The deck of a jacking robot rides on two screw jacks. This part joins one jack's spindle to the deck.

- Spindle: vertical, with a plain end 15 mm in diameter and 21 mm long above a 20 mm shoulder. A 5 mm cross hole lies 12 mm below its tip.
- Deck: a flat steel plate above. Two M8 screws come down through it, 24 mm to each side of the spindle's axis, and reach 8.4 mm below its underside.
- Load: 8.1 kN of push. When a load hangs over the deck's end, 2.1 kN of pull.
- The spindle must not turn, though the jack twists it with 7 N m.
- Room: 42 mm between the plate and a seal below it.
- 80 a year.

The push is the large load, so it should pass through solid metal and not through a pin or thread. The spindle's tip bears on the floor of a 20 mm deep bore. As the plain end is 21 mm long, its shoulder stays 1 mm clear. The tip's flat, 14 mm across, presses with 8,100 / 154 = 53 MPa, which C45 bears easily, and the 8 mm floor lies against the deck plate.

A 5 mm cross pin through the 30 mm hub takes only the twist and the pull. The twist is about 470 N on each side of the spindle.

The flange is 64 mm wide, to reach round the M8 threads, and 12 mm thick, so all 8.4 mm of screw finds thread. The head is 28 mm high in 42 mm of room.

Everything but the cross hole and the two threads is round, so it is turned from bar, then drilled and tapped in a jig.

CAD program (CadQuery, mm):

```python
"""Jack head. The spindle's end bears on the floor of its bore; the cross pin keeps the spindle from turning."""

import cadquery as cq

JOURNAL_D, JOURNAL_L, JACK_PIN, JACK_PIN_UP = 15, 20, (5, 28), 8  # the bore for the spindle's plain end, and its ISO 8752 pin from the head's underside
JACK_FLANGE, JACK_HUB, JACK_HEAD_H, JACK_HEAD_SCREWS = (64, 12), 30, 28, [(-24, 0), (24, 0)]
JACK_HEAD = [(JOURNAL_D / 2 + 0.5, 0), (JACK_HUB / 2 - 1, 0), (JACK_HUB / 2, 1), (JACK_HUB / 2, JACK_HEAD_H - JACK_FLANGE[1]), (JACK_FLANGE[0] / 2, JACK_HEAD_H - JACK_FLANGE[1]),
             (JACK_FLANGE[0] / 2, JACK_HEAD_H - 0.5), (JACK_FLANGE[0] / 2 - 0.5, JACK_HEAD_H), (0, JACK_HEAD_H), (0, JOURNAL_L), (JOURNAL_D / 2, JOURNAL_L), (JOURNAL_D / 2, 0.5)]

pin_hole = cq.Workplane("XZ", origin=(0, 0, JACK_PIN_UP)).circle(JACK_PIN[0] / 2).extrude(JACK_HUB / 2, both=True)

head = (
    cq.Workplane("XZ")
    .polyline(JACK_HEAD)
    .close()
    .revolve(360, (0, 0, 0), (0, 1, 0))
    .cut(pin_hole)
    .faces(">Z")
    .workplane(origin=(0, 0, JACK_HEAD_H))
    .pushPoints(JACK_HEAD_SCREWS)
    .hole(8, JACK_FLANGE[1])
)

result = head
```
